- Foremost cross frame in a drone's nose. It holds the thin skin in shape and supports the front end of the battery shelf.
- Datum: x forward from the main axle, z from the boom axes. Rear face at x 850.
- Skin here: 91 mm half width at z -68, outside bottom z -159, 1.5 mm thick, bonded with a 0.15 mm glue line.
- A glass tape 40 mm wide and 0.4 mm thick lies inside the skin along the keel.
- The shelf is 4 mm thick, underside z -96, with two 20 mm tenons at y ±45.
- Hatch sills pass above, undersides at about z -40.
- Two 3 mm air hoses and a 5 mm cable pass at about z -116, within 45 mm of the centre.
- Load: a 4.55 kg battery behind it at 3.8 g, of which about 60 N reaches this frame, or 90 N with a safety factor of 1.5.
- Damp air; 120 a year.

With only about 90 N to carry, 4 mm birch plywood is ample. It is laser-cut, which gives the skin's curve and the tenon slots in one operation, and varnished except on the glue faces.

The outline follows the inside of the skin less the glue line. It stops at z -46, about 6 mm under the hatch sills. A 41 mm notch at the bottom clears the keel tape.

The shelf's tenons enter slots of 20.2 x 4.2 mm, so the shelf locates the frame while the glue sets. Two windows take out weight: 120 x 24 mm above the slots and 100 x 36 mm below. The lower one also passes the hoses and the cable. About 10 mm of wood remains between each window and the slots, 12 mm above the upper window and some 14 mm under the lower one.

CAD program (build123d, mm):

```python
"""Nose frame, drawn flat: x here is the drone's y (to the left), y is its z, and z points forward from the plate's middle plane, at the drone's x 852."""

import math
from bisect import bisect
from build123d import *

POD_WALL = 1.5
DECK_WALL = 1.2
BOND = 0.15  # glue line between a skin and what it lies on
RIM = 0.08  # each skin ends this far from its parting
TAPE_T = 0.4
KEEL_TAPE_W = 40
POD = [(-440, 58, -58, 8, 66), (-295, 92, -112, -5, 77), (-200, 104, -133, -16, 79), (-60, 114, -150, -30, 80), (100, 118, -156, -36, 78),
       (300, 118, -160, -41, 74), (560, 115, -166, -49, 68), (660, 111, -166, -53, 61), (755, 104, -164, -59, 48), (850, 91, -159, -68, 25),
       (900, 80, -156, -75, 8), (950, 66, -151, -84, -16), (1000, 46, -143, -97, -47), (1030, 27, -134, -108, -79), (1050, 7, -125, -118, -111)]
POD_FULLNESS = (2.4, 3)  # above and below the widest line; 2 is an ellipse
POD_DRAFT = 1.5
FIREWALL_X = -295
HATCH_X = 590
WING_Z = 27  # parting plane of wing and deck
FRAMES = {"firewall": (FIREWALL_X, 9), "rear": (-82, 6), "middle": (336, 6), "hatch": (HATCH_X - 6, 6), "gear": (703, 9), "nose": (850, 4)}
SHELF_T, TENON_W, TENON_PLAY = 4, 20, 0.2
SHELVES = {"engine": ("firewall", "rear", -66, SHELF_T, 72, 50), "keel": ("rear", "middle", -143, 8, 45, 0),
           "avionics": ("middle", "hatch", -44, SHELF_T, 102, 85), "battery": ("hatch", "nose", -96, SHELF_T, 76, 45)}
CENTRE_RIB_Y = 89
CENTRE_RIB_T = 9
CENTRE_TENON_Z = 32
ROOT_Y = 320
STRAKE = [(0, 860, -520, 40, 14), (93, 590, -283, 38, 14), (125, 510, -228, 37, 14), (180, 405, -178, 36, 13), (250, 303, -136, 35, 12),
          (ROOT_Y, 226, -102, 34, 11), (400, 146, -58, 34, 11)]
BLEND, BLEND_FRONT, BLEND_REAR = 27, 330, 170  # depth of the fillet between back and strakes, and the lengths over which it runs out
PITCH = {3: 0.5, 4: 0.7, 5: 0.8, 6: 1, 8: 1.25}
Z = Vector(0, 0, 1)


def fair(rows, x):
    """The row at x, on curves that pass through the rows and never overshoot them; straight beyond the ends."""
    k = min(max(bisect([r[0] for r in rows], x) - 1, 0), len(rows) - 2)
    h = rows[k + 1][0] - rows[k][0]
    t, out = (x - rows[k][0]) / h, []
    for i in range(1, len(rows[0])):
        before, rate, after = ((rows[j + 1][i] - rows[j][i]) / (rows[j + 1][0] - rows[j][0]) for j in (max(k - 1, 0), k, min(k + 1, len(rows) - 2)))
        p, q = (2 * a * rate / (a + rate) if a * rate > 0 else 0 for a in (before, after))
        bow = h * t * (1 - t) * ((p - rate) * (1 - t) - (q - rate) * t) if 0 < t < 1 else 0
        out.append(rows[k][i] + rate * h * t + bow)
    return out


def steps(first, last, count):
    return [first + (last - first) * k / count for k in range(count + 1)]


def middle(span):
    return (span[0] + span[1]) / 2


def size(span):
    return span[1] - span[0]


def border(inside, a, b):
    """The place between a (inside) and b (outside) where inside() ends."""
    for _ in range(30):
        a, b = ((a + b) / 2, b) if inside((a + b) / 2) else (a, (a + b) / 2)
    return a


def curve(points):
    return Edge.make_spline([Vector(p) for p in points], parameters=list(range(len(points))))


def ring(*runs):
    """A closed outline of splines (lists of points) and corners (single points), joined by straight lines."""
    runs = [[Vector(p) for p in r] if isinstance(r, list) else [Vector(r)] for r in runs]
    edges = []
    for run, following in zip(runs, runs[1:] + runs[:1]):
        edges += [curve(run)] if len(run) > 1 else []
        edges += [Edge.make_line(run[-1], following[0])] if (run[-1] - following[0]).length > 1e-6 else []
    return Wire(edges)


def outline(*runs):
    """Such an outline in the XY plane, as a face that looks up."""
    face = Face(ring(*runs))
    return face if face.normal_at().Z > 0 else -face


def about(width, centre=0):
    return centre - width / 2, centre + width / 2


def turned(*profile):
    """A body of revolution about Z, from corners (diameter, z) or (diameter, z, chamfer)."""
    points, out = [Vector(p[0] / 2, 0, p[1]) for p in profile], []
    for k, (p, here) in enumerate(zip(profile, points)):
        out += [here + (points[j % len(points)] - here).normalized() * p[2] for j in (k - 1, k + 1)] if len(p) > 2 else [here]
    return Solid.revolve(Face(Wire.make_polygon(out)), 360, Axis.Z)


def point_length(d):
    return d / 2 / math.tan(math.radians(59))


def drill(holes):
    """Cuts holes from the part in hand. A blind thread has three pitches of core hole under it."""
    for h in holes:
        d, depth = h["d"], h["depth"]
        core, floor = (d - PITCH[d], depth + 3 * PITCH[d]) if h["kind"] == "tap" else (d, depth)
        end = [(core, depth)] * (core < d) + [(core, floor)] * (core < d) + [(0, floor + point_length(core))] if h["blind"] else [(0, depth)]
        add(Location(Plane(h["at"], z_dir=h["along"])) * turned((0, -2), (d, -2), (d, depth), *end), mode=Mode.SUBTRACT)


def window(x, y, r=0):
    with Locations((middle(x), middle(y))):
        RectangleRounded(size(x), size(y), r, mode=Mode.SUBTRACT) if r else Rectangle(size(x), size(y), mode=Mode.SUBTRACT)


def plate(sketch, thickness, holes=()):
    """A flat piece about its middle plane."""
    with BuildPart() as piece:
        extrude(sketch.sketch, thickness / 2, dir=Z, both=True)
        drill(holes)
    return piece.part


def pod_row(x, inset=0):
    """Half width, bottom, widest line and top of the fuselage, or of a surface that far inside it."""
    row, ahead = fair(POD, x), fair(POD, x + 1)
    half, bottom, top = (inset * math.hypot(1, ahead[i] - row[i]) for i in (0, 1, 3))
    return row[0] - half, row[1] + bottom, row[2], row[3] - top


def pod_point(row, angle):
    """y and z on a section, from its top (0) over its left side to its bottom (180)."""
    half, bottom, mid, top = row
    s, c = math.sin(math.radians(angle)), math.cos(math.radians(angle))
    n, high = (POD_FULLNESS[0], top - mid) if c > 0 else (POD_FULLNESS[1], mid - bottom)
    r = (abs(s) ** n + abs(c) ** n) ** (-1 / n)
    return half * r * s, mid + r * c * (high - math.tan(math.radians(POD_DRAFT)) * half * r * abs(s))


def pod_angle(row, z):
    return border(lambda a: pod_point(row, a)[1] > z, 0, 180)


def belly(x, y, inset=0):
    row = pod_row(x, inset)
    return pod_point(row, border(lambda a: pod_point(row, a)[0] < abs(y), 180, 90))[1]


def upper_shape(s):
    """The upper line of every aerofoil, 1 at its crest; s runs from 0 at the leading edge to 1."""
    return 1.5 * math.sqrt(3 * s) * (1 - s) if 0 < s < 1 else 0


def lower_shape(s):
    return math.sqrt(5 * s) * (1.25 * (1 - s)) ** 2 if 0 < s < 1 else 0


def strake_height(x, y, upper=True):
    """Height of the deck above the parting, or depth of the fairing below it."""
    le, te, above, below = fair(STRAKE, abs(y))
    s, edge = (le - x) / (le - te), DECK_WALL + BOND
    if not upper:
        return edge + below * lower_shape(s)
    fade = math.sin(math.pi / 2 * max(min((HATCH_X - x) / BLEND_FRONT, (x - FIREWALL_X) / BLEND_REAR, 1), 0))
    half, _, mid, top = fair(POD, x)
    n, y, blend = POD_FULLNESS[0], abs(y) / (1 + 0.4 * fade ** 2), BLEND * math.sqrt(fade) + 4
    back = mid + (top - mid - math.tan(math.radians(POD_DRAFT)) * y) * max(1 - (y / half) ** n, 0) ** (1 / n) - WING_Z
    back = max(back, 0) if abs(back) > blend else (back + blend) ** 2 / (4 * blend)
    shelf = edge + fade * above * upper_shape(s)
    return shelf + back * (1 - shelf / (top - WING_Z))


def strake_inner(x, y, upper=True, inset=DECK_WALL + BOND):
    """The same for a surface that lies inset inside."""
    z = strake_height(x, y, upper)
    dx, dy = z - strake_height(x + 0.1, y, upper), z - strake_height(x, abs(y) + 0.1, upper)
    slope = math.hypot(dx, dy) or 1
    return min(strake_height(x + inset * math.sin(a) * dx / slope, abs(y) + inset * math.sin(a) * dy / slope, upper) - inset * math.cos(a) for a in steps(0, math.pi / 2, 6))


def frame_x(name):
    return FRAMES[name][0], sum(FRAMES[name])


def frame_outline(name, top=None):
    """A frame's edge in y, z: inside the fuselage halves, and under the deck unless it ends at top."""
    rows = [pod_row(x, POD_WALL + (RIM if name == "firewall" else BOND)) for x in frame_x(name)]
    row = (min(r[0] for r in rows), max(r[1] for r in rows), rows[0][2], min(r[3] for r in rows))
    side = [pod_point(row, a) for a in steps(180, pod_angle(row, WING_Z if top is None else top), 12)]
    other = [(-y, z) for y, z in side[::-1]]
    if top is not None:
        return outline(side, other)
    width = side[-1][0] - 3
    arch = [(y, WING_Z + min(strake_inner(x, y) for x in frame_x(name))) for y in (width * math.sin(a) for a in steps(1.35, -1.35, 16))]
    return outline(side, arch, other)


def mortises(name):
    """The slots of a frame for the tenons of the shelves and centre ribs that end in it."""
    for first, last, z, thick, _, y in SHELVES.values():
        if name in (first, last) and y:
            for side in (-1, 1):
                window(about(TENON_W + TENON_PLAY, side * y), (z - TENON_PLAY / 2, z + max(thick + TENON_PLAY / 2, 0.75 * FRAMES[name][1])))
    if name in ("rear", "middle"):
        for side in (-1, 1):
            window(about(CENTRE_RIB_T + TENON_PLAY, side * CENTRE_RIB_Y), about(TENON_W + TENON_PLAY, CENTRE_TENON_Z))


def tape_notch(name):
    window(about(KEEL_TAPE_W + 1), (-200, max(belly(x, KEEL_TAPE_W / 2, POD_WALL + 2 * BOND + TAPE_T) for x in frame_x(name))))


with BuildSketch() as sketch:
    add(frame_outline("nose", -46))
    mortises("nose")
    window(about(120), (-82, -58), 10)
    window(about(100), (-142, -106), 16)
    tape_notch("nose")

result = plate(sketch, FRAMES["nose"][1])
```
